This shaft drives one track of a small robot. All positions are in mm along its axis, outward from the vehicle's middle. A coupling hub, bore 14 with a 5 mm keyway, covers 143.5 to 162. Two 6004 bearings, bore 20, lie at 165.5 to 177.5 and 188 to 200. The inner one is pressed on last and needs holding. A seal for a 25 diameter runs at 201.5 to 208.5, where the fixed housing ends.

The sprocket bears against the shaft at 220.06. It is a 29.9 thick stack with a 20 bore, held by four M6 screws from outside on a 50 circle. A recess of 66 diameter in the sprocket surrounds whatever carries it.

Torque is 20 N m at peak and 24 in a braked stop, when the track also pulls with 1250 N at 235. It turns at 250 rpm in mud and water. Make 200 a year.

The sprocket overhangs its bearings, so bending comes first. At the outer bearing's middle it is 1250 × 41 = 51 N m, or 65 MPa in 20 mm. C45 takes that without hardening.

The diameters rise outward: 14, 20, 25, then a 62 mm flange. Seal, bearings and hub thus slide on from the inner end. The step to 25 mm at 200 stops the outer bearing, and a groove just inside the inner one takes a circlip. The flange is turned in one piece with the shaft, as a fitted one would need its own key. It is 10 mm thick for the M6 threads, clears the housing by 1.5 mm and the sprocket's recess by 2 mm all round. A 19.96 mm spigot runs through the stack and centres it.

The 5 mm keyway is 3 mm deep. In a stop the key carries 24 / 0.007 = 3.4 kN. Bearing seats and seal track are to be ground, for the press fit and the lip. The seal track must first be induction-hardened to 55 HRC, which C45 reaches: in mud, grit under the lip would soon groove it if it were left soft.

The model, in build123d:

```python
"""Drive shaft."""

from build123d import *

TRACK_X = 235  # middle of each track
DRIVE_BEARING = (20, 42, 12, 27)  # 6004-2RS C3
RING_T = 15.88
SPROCKET_BOLT_R = 25
SPROCKET_WEB = 7
FLANGE_D, FLANGE_T = 62, 10
FLANGE_X = TRACK_X - RING_T / 2 - SPROCKET_WEB  # the face that carries the sprocket
DRIVE_BEARING_XS = (165.5, 188)
SEAL_D = 25
COUPLING_X = 112
COUPLING_HUB = 18.5
COUPLING_GAP = 13
STUB_D, STUB_ENDS = 14, (COUPLING_X + COUPLING_HUB + COUPLING_GAP, COUPLING_X + 2 * COUPLING_HUB + COUPLING_GAP)
KEY = 5
KEY_L = 16
KEY_DEPTH = 3
CLIP_GROOVE = 19
CLIP_SLOT = 1.3
UP = (Align.CENTER, Align.CENTER, Align.MIN)


def rounds(*steps):
    """Adds round steps (diameter, from z, to z) to the part in hand."""
    for d, low, high in steps:
        with Locations((0, 0, low)):
            Cylinder(d / 2, high - low, align=UP)


def rims(part, *places):
    """The circular edges about z at each (diameter, z)."""
    circles = part.edges().filter_by(GeomType.CIRCLE)
    return [e for e in circles if any(abs(2 * e.radius - d) < 0.001 and (e.arc_center - Vector(0, 0, z)).length < 0.001 for d, z in places)]


JOURNAL_D = DRIVE_BEARING[0] + 0.01  # k5
SHAFT_SHOULDER = DRIVE_BEARING_XS[1] + DRIVE_BEARING[2]
SHAFT_NOSE = TRACK_X + RING_T / 2 + SPROCKET_WEB - 0.5
CLIP_X = DRIVE_BEARING_XS[0] - CLIP_SLOT - 0.1
KEY_X = sum(STUB_ENDS) / 2

d, spigot = JOURNAL_D, DRIVE_BEARING[0] - 0.04
with BuildPart() as shaft:
    rounds((STUB_D - 0.02, *STUB_ENDS), (d, STUB_ENDS[1], CLIP_X), (CLIP_GROOVE, CLIP_X, CLIP_X + CLIP_SLOT), (d, CLIP_X + CLIP_SLOT, SHAFT_SHOULDER))
    rounds((SEAL_D, SHAFT_SHOULDER, FLANGE_X), (FLANGE_D, FLANGE_X - FLANGE_T, FLANGE_X), (spigot, FLANGE_X, SHAFT_NOSE))
    chamfer(rims(shaft, (STUB_D - 0.02, STUB_ENDS[0]), (d, STUB_ENDS[1]), (SEAL_D, SHAFT_SHOULDER), (FLANGE_D, FLANGE_X - FLANGE_T), (FLANGE_D, FLANGE_X), (spigot, SHAFT_NOSE)), 0.5)
    with Locations((0, 0, FLANGE_X)):
        with PolarLocations(SPROCKET_BOLT_R, 4):
            Hole(3, FLANGE_T)
    with BuildSketch(Plane.YZ.offset(STUB_D / 2 - KEY_DEPTH)):
        with Locations((0, KEY_X)):
            SlotOverall(KEY_L + 0.2, KEY, rotation=90)
    extrude(amount=KEY, mode=Mode.SUBTRACT)

result = shaft.part
```
